A 310 g lithium battery pack stands in a moulded pocket inside a mower and is held down by a strap over its top. It must not rattle while the mower bumps over a lawn.

- Pack footprint: 70 x 38 mm. Its underside is flat over the middle 19 mm of the width and rounded on either side.
- Pocket at the floor: 71.2 x 39.2 mm.
- With the strap screwed down, 4 mm is left between pack and floor. Moulding and pack tolerances shift this by some tenths.
- The part fills that gap and keeps the pack pressed against the strap.
- Dry, sealed space, warm in summer.
- Needed: 30,000 a year.

The pad has to act as a spring, because pack and pocket both vary. I use soft microcellular polyurethane foam, 6 mm thick when free, which takes little set in the summer's warmth. In the 4 mm gap it is squeezed by a third, and a few tenths more or less change its push by only a fifth or so. The pack's own weight, 3 N over the 14 cm² of its flat middle, is about 2 kPa, and a bump multiplies it. Upholstery foam, with 2 to 5 kPa at such a squeeze, would let the pack drop off the strap and rattle. So the foam is to be ordered for about 20 kPa when squeezed by a third: that is 28 N, nine times the pack's weight.

The pad has the pack's full footprint, 70 x 38 mm. That supports the pack over its whole length and leaves 0.6 mm all round in the pocket, so the pad can't wander and needs no glue.

A rectangle with all four corners rounded alike, to a 6 mm radius, can't be put in the wrong way round. It is cut from sheet on a steel-rule die, with almost no waste between pieces.

CAD program (CadQuery, mm):

```python
"""Battery pad."""

import cadquery as cq

BATTERY = (70, 38, 56)
PAD = (6, 4)


def make_battery_pad():
    return (
        cq.Workplane("XY")
        .box(*BATTERY[:2], PAD[0], centered=(True, True, False))
        .edges("|Z")
        .fillet(PAD[0])
    )


result = make_battery_pad()
```
